This bracket holds a motorcycle clutch lever and its cable housing on the handlebar. Datum: pivot axis at mid height; x runs along the cable, away from the blade; y points toward the bar.

- Bar: 22.2 mm, clamp middle at (13.0, 23.7), running 25° to x, with +y outboard. A cap closes on it with a 1.2 mm gap.
- Cap bolts: M6 × 25, 16.5 mm above and below mid height; heads seat 13.5 mm beyond the bar's axis.
- Lever: 6.3 mm tongue, radius 7.5 mm at the pivot. Its 11 mm thick head ends in a face 7 mm from the pivot and must rest turned 5° toward the bar, then swing 40.5° further.
- Pivot bolt: 9.95 mm shank, shouldered to 6 mm; an M6 nut puts 5 kN on one cheek.
- Cable: M8 × 1.25 adjuster at y = −29, pushed with 300 N; lock ring seats at x = 26.5. A 2 mm wire enters sideways and slants 20°.
- Outdoors; 100,000 a year.

The bracket joins a half clamp, a fork and a cable arm at odd angles, in large numbers. That suits pressure die-cast A380, painted black with the fits masked.

The fork is 6.5 mm wide, 0.2 mm over the tongue. It opens sideways so that a slide can form it and a side cutter can finish it. Raised pads thicken the cheeks to 4.75 mm at the pivot. One cheek has a 10 mm hole for the shank; the other has 6.2 mm, so the bolt's shoulder lands on it and the nut cannot close the fork.

The clamp bosses are tapped right through, and the bolts engage 25 − 13.5 − 0.6 = 10.9 mm.

The arm is 19.5 mm long, which leaves room for adjuster travel. Its 3 mm slit admits the wire and deepens toward the lever, where the wire slants. A low pad on the arm, turned 5°, meets the lever's end face squarely at rest.

The model, in FreeCAD:

```python
"""Perch."""

import FreeCAD as App
import Part
from FreeCAD import Vector
from math import atan2, copysign, cos, hypot, radians, sqrt, tan

DRAFT = 1.5
EDGE, BLEND, SMALL_BLEND = 0.8, 1, 0.6
STOCK = 0.3  # on faces that are cut after casting
SLIT = 3  # passes an inner wire of up to 2 mm
BAR_D = 22.2  # 7/8 inch handlebar
RING_D, RING_W = 32, 21.5
SPLIT = 1.2  # stays open when the bar is gripped
BOSS_R, BOSS_L, BOLT_Z = 6.5, 13.5, 16.5
PERCH_BLEND = 0.8
M6 = 6
SKEW = 25  # between bar and cable
# middle of the clamp: x along the bar, y along the bolts
BAR = App.Placement(Vector(), App.Rotation(Vector(0, 0, 1), -SKEW)) * App.Placement(Vector(1.8, 27, 0), App.Rotation())
PERCH_T = 12
PAD_R, PAD_Z = 7.8, 8
STOP_X, CHEEK_Y = 7, -14
ARM_X, ARM_FRONT, ARM_BACK, ARM_EDGE = 26.5, -34.5, -8, 2
NECK_X, NECK_FRONT, NECK_BACK = 15.3, -6.2, 2.5
NOSE = [(-7.5, 1.5, 0), (-1, -7.3, 0)]  # where the body's sides run into the pivot pad
CABLE_Y = -29
SLIT_FLOOR = [(STOP_X, -22.5), (22, -27)]  # deeper toward the lever, where the wire slants at full pull
M8 = 8
FORK_W, FORK_SAW_D, FORK_SAW_AT = 6.5, 45, (-13.8, -4.5)  # a side cutter finishes the cheeks
FORK_CORE = [(-12, 16, 1), (-20, -4.5, 1), (21, -20.5, 1.5), (21, -15.5, 1.5), (8.4, -8.5, 1), (8.4, 5.5, 1.5)]
REST = 5  # the stop pad holds the lever so far off the arm, within the fingers' reach
STOP_Y, STOP_W, STOP_Z = -17.5, 7, (-5, 1.5)  # the stop pad, square to the lever at rest
PIVOT_D, SPIGOT_HOLE = 10, 6.2  # greased; the bolt's shoulder bears on the ring between the two
# z along the bar, y up
BAR_END = BAR * App.Placement(Vector(), App.Rotation(Vector(1, 1, 1), 120))
# z along the bolts, y up
SPLIT_FACE = BAR * App.Placement(Vector(0, -SPLIT / 2, 0), App.Rotation(Vector(1, 0, 0), 90))


def rounded(corners, inset=0, z=0):
    """A wire from its corners (x, y, radius), counterclockwise, moved inward by the inset."""
    points = [Vector(x, y, z) for x, y, _ in corners]
    bends = []
    for i, (_, _, radius) in enumerate(corners):
        u = (points[i] - points[i - 1]).normalize()
        v = (points[(i + 1) % len(points)] - points[i]).normalize()
        turn = atan2(u.cross(v).z, u.dot(v))
        corner = points[i] + Vector(0, 0, 1).cross(u + v) * (inset / (1 + u.dot(v)))
        if radius:
            r = radius - copysign(inset, turn)
            setback = r * tan(abs(turn) / 2)
            middle = corner + (v - u).normalize() * (r / cos(turn / 2) - r)
            bends.append((corner - u * setback, middle, corner + v * setback))
        else:
            bends.append((corner, None, corner))
    edges = []
    for i, (start, middle, end) in enumerate(bends):
        if middle is not None:
            edges.append(Part.Arc(start, middle, end).toShape())
        edges.append(Part.LineSegment(end, bends[(i + 1) % len(bends)][0]).toShape())
    return Part.Wire(edges)


def drafted(corners, height):
    """A solid on the plane z = 0 that narrows with the draft."""
    inset = abs(height) * tan(radians(DRAFT))
    return Part.makeLoft([rounded(corners), rounded(corners, inset, height)], True, True)


def normal_z(face):
    """The z of a face's normal at its middle."""
    u0, u1, v0, v1 = face.ParameterRange
    return face.normalAt((u0 + u1) / 2, (v0 + v1) / 2).z


def rim(faces):
    """The edges round a patch of faces."""
    edges = [e for f in faces for e in f.Edges]
    return [e for e in edges if sum(e.isSame(other) for other in edges) == 1]


def by_bar(x, y):
    """A point of the clamp, in the perch's plan."""
    p = BAR.multVec(Vector(x, y, 0))
    return p.x, p.y


def perch_boss():
    """The upper clamp boss of the perch."""
    foot, top = BOSS_R + BOLT_Z * tan(radians(DRAFT)), BOLT_Z + BOSS_R
    shoulder = foot - top * tan(radians(DRAFT))
    profile = rounded([(-foot, 0, 0), (foot, 0, 0), (shoulder, top, shoulder), (-shoulder, top, shoulder)])
    end = Part.makeBox(4 * RING_D, 4 * RING_D, RING_D, Vector(-2 * RING_D, -2 * RING_D, 0))
    end.Placement = App.Placement(Vector(0, BOLT_Z, BOSS_L - SPLIT / 2), App.Rotation(Vector(1, 0, 0), -DRAFT))
    boss = Part.Face(profile).extrude(Vector(0, 0, RING_D / 2)).cut(end)
    end_face = max(boss.Faces, key=lambda f: f.CenterOfMass.z)
    boss = boss.makeFillet(EDGE, [e for e in end_face.Edges if e.CenterOfMass.y > 1])
    boss.Placement = SPLIT_FACE
    return boss


def at_pad_foot(edge):
    """Whether an edge is where the pivot pad meets the body."""
    c = edge.CenterOfMass
    return hypot(c.x, c.y) < PAD_R and 1 < c.z < PERCH_T / 2 + 0.1


def at_boss_foot(edge):
    """Whether an edge is where the clamp boss meets the ring."""
    middle = edge.valueAt((edge.FirstParameter + edge.LastParameter) / 2)
    p = SPLIT_FACE.inverse().multVec(middle)
    on_ring = hypot(p.y, p.z + SPLIT / 2) < RING_D / 2 + 0.01
    return on_ring and abs(p.x) < BOSS_R + 1 and p.y > 1 and 1 < p.z < BOSS_L


def perch_casting():
    w, arm = RING_W / 2, ARM_X + STOCK
    plan = [(*by_bar(-w, -SPLIT / 2), 0), (*by_bar(-w, -19), 5), *NOSE, (STOP_X, CHEEK_Y, 1),
            (STOP_X, ARM_FRONT, 1.2), (arm, ARM_FRONT, 1.2), (arm, ARM_BACK, 1.2), (NECK_X, NECK_FRONT, 1),
            (NECK_X, NECK_BACK, 4), (*by_bar(w, -SPLIT / 2), 0)]
    pad = Part.makeCone(PAD_R, PAD_R - PAD_Z * tan(radians(DRAFT)), PAD_Z)
    pad = pad.makeFillet(EDGE, [e for e in pad.Edges if e.CenterOfMass.z > PAD_Z - 0.01])
    stop = [
        (STOP_X, STOP_Y - STOP_W / 2, EDGE),
        (STOP_X + STOP_W, STOP_Y - STOP_W / 2, EDGE),
        (STOP_X + STOP_W, STOP_Y + STOP_W / 2, EDGE),
        (STOP_X, STOP_Y + STOP_W / 2, EDGE),
    ]

    # upper half of ring, body and cable arm
    t = PERCH_T / 2
    foot = sqrt((RING_D / 2) ** 2 - t ** 2)
    outline = Part.makePolygon([
        Vector(-foot, t, -60), Vector(-70, t, -60), Vector(-70, -t, -60),
        Vector(70, -t, -60), Vector(70, t, -60), Vector(foot, t, -60),
    ])
    crown = Part.Arc(Vector(foot, t, -60), Vector(0, RING_D / 2, -60), Vector(-foot, t, -60)).toShape()
    side = Part.Face(Part.Wire(outline.Edges + [crown])).extrude(Vector(0, 0, 120))
    side = side.makeFillet(
        BLEND, [e for e in side.Edges if abs(e.CenterOfMass.z) < 1 and abs(e.CenterOfMass.x) < RING_D]
    )
    side.Placement = BAR_END
    perch = drafted(plan, RING_D).common(side)
    tops = [f for f in perch.Faces if normal_z(f) > 0.2]
    perch = perch.makeFillet(EDGE, [e for e in rim(tops) if e.CenterOfMass.z < RING_D / 2 - 0.1])
    x, y, z = arm - ARM_EDGE - 0.1, ARM_BACK + 1 + ARM_FRONT, PERCH_T / 2 - ARM_EDGE
    corner = Part.makeBox(2 * ARM_EDGE, -ARM_FRONT, 2 * ARM_EDGE, Vector(x, y, z))
    corner = corner.cut(Part.makeCylinder(ARM_EDGE, -ARM_FRONT, Vector(x, y, z), Vector(0, 1, 0)))
    perch = perch.cut(corner)
    perch = perch.fuse(pad).removeSplitter()
    perch = perch.makeFillet(SMALL_BLEND, [e for e in perch.Edges if at_pad_foot(e)])
    perch = perch.fuse(perch_boss()).removeSplitter()
    perch = perch.makeFillet(PERCH_BLEND, [e for e in perch.Edges if at_boss_foot(e)])
    perch = perch.fuse(perch.mirror(Vector(), Vector(0, 0, 1))).removeSplitter()
    for z in STOP_Z:
        perch = perch.fuse(drafted(stop, z).rotated(Vector(), Vector(0, 0, 1), -REST)).removeSplitter()
    bar = Part.makeCylinder(BAR_D / 2, 2 * RING_W, Vector(0, 0, -RING_W))
    bar.Placement = BAR_END
    return perch.cut(bar)


def fork_core():
    """The room that a slide along the bar leaves in the fork and the cable arm: it drains to the side."""
    t = (FORK_W - STOCK) / 2
    slide = drafted([(-70, -t, 0), (70, -t, 0), (70, t, 0), (-70, t, 0)], 3 * RING_W)
    slide.Placement = BAR_END * App.Placement(Vector(0, 0, -RING_W), App.Rotation())
    core = Part.Face(rounded(FORK_CORE, z=-FORK_W)).extrude(Vector(0, 0, 2 * FORK_W)).common(slide)
    return core.makeFillet(EDGE, rim([f for f in core.Faces if abs(normal_z(f)) > 0.9]))


perch = perch_casting().cut(fork_core())

# fork and pivot: the bolt's shank lies in one cheek, and its shoulder is clamped to the other
perch = perch.cut(Part.makeCylinder(FORK_SAW_D / 2, FORK_W, Vector(*FORK_SAW_AT, FORK_W / 2), Vector(0, 0, -1)))
perch = perch.cut(Part.makeCylinder(PIVOT_D / 2, 2 * PAD_Z, Vector(0, 0, -2 * PAD_Z)))
perch = perch.cut(Part.makeCylinder(SPIGOT_HOLE / 2, 2 * PAD_Z))

# seat for the lock ring, the adjuster's thread and the wire's slit
perch = perch.cut(Part.makeBox(10, 140, 140, Vector(ARM_X, -70, -70)))
thread = Part.makeCylinder(M8 / 2, ARM_X, Vector(0, CABLE_Y, 0), Vector(1, 0, 0))
thread = thread.rotated(Vector(0, CABLE_Y, 0), Vector(1, 0, 0), 90)  # turns the seam into the slit
perch = perch.cut(thread)
slit = [(STOP_X, ARM_FRONT), (ARM_X, ARM_FRONT), (ARM_X, CABLE_Y), *reversed(SLIT_FLOOR), (STOP_X, ARM_FRONT)]
slit = Part.makePolygon([Vector(x, y, -SLIT / 2) for x, y in slit])
perch = perch.cut(Part.Face(slit).extrude(Vector(0, 0, SLIT)))
for z in (BOLT_Z, -BOLT_Z):
    bolt = Part.makeCylinder(M6 / 2, BOSS_L, Vector(0, z, 0))
    bolt.Placement = SPLIT_FACE
    perch = perch.cut(bolt)

result = perch
Part.show(result)
```
